I need the top member of a folding propeller's hub. It ties together the upper ends of two blade pivots, so that these aren't held at one end only.

Take the centre of its underside as datum. It rests on a block 19 mm (x) by 34 mm (y) with a 14 mm hole in the middle and four 4.5 mm holes at (±4.5, ±13). Screws through those hold the whole hub to the motor.

The pivots are steel sleeves, 8 mm outside, at x = ±24. They rise 1.5 mm above the datum, and an M5 bolt runs through each. Acetal washers, 22 mm across, lie round them directly under your part and need a flat face. Each blade pulls outward with 2 kN at full speed, half of it on this part. There is nothing above but air. Spray mist; 900 a year.

Half of each blade's 2 kN pull arrives here, and the two pulls oppose each other, so the bridge works mainly as a tie. It is a flat 7075 plate 4 mm thick.

The sleeves enter 8 mm seats, 1.5 mm deep in the underside. About 1 kN bears there with 1,000/(8 x 1.5) = 83 MPa, well within 7075. Above each seat a 5.5 mm hole passes the bolt, and the shoulder between them lets the bolt clamp the sleeve solid.

The plate is 72 mm long, so it covers the 22 mm washers lengthwise. It is 38 mm wide over the block, which leaves metal round the four 4.5 mm screw holes, and narrows toward the pivots to save weight at the ends.

All seats and holes are milled from the underside in one clamping, which keeps the pivots in line. Then the plate is turned over and faced to 4 mm.

CAD program (CadQuery, mm):

```python
"""Yoke bridge."""

import cadquery as cq

CLEAR = {3: 3.4, 4: 4.5, 5: 5.5, 6: 6.4, 8: 8.4}  # clearance holes
PIVOT_X = 24
ROOT_R = 12
PIVOT_D = 8
BRIDGE_SEAT = 1.5
YOKE_BLOCK = (19, 34)
YOKE_SCREW = (4.5, 13)
BRIDGE_T = 4


def four(x, y):
    return [(x, y), (-x, y), (-x, -y), (x, -y)]


PIVOTS = [(PIVOT_X, 0), (-PIVOT_X, 0)]

end, waist = PIVOT_X + ROOT_R, YOKE_BLOCK[1] / 2 + 2

bridge = (
    cq.Workplane("XY")
    .polyline([(end, -8), (end, 8), (11, waist), (-11, waist), (-end, 8), (-end, -8), (-11, -waist), (11, -waist)])
    .close()
    .extrude(BRIDGE_T)
    .edges("|Z")
    .fillet(7)
    .faces(">Z")
    .workplane(origin=(0, 0, 0))
    .pushPoints(four(*YOKE_SCREW))
    .hole(CLEAR[4])
    .faces("<Z")
    .workplane(origin=(0, 0, 0))
    .pushPoints(PIVOTS)
    .cboreHole(CLEAR[5], PIVOT_D, BRIDGE_SEAT)
)

result = bridge
```
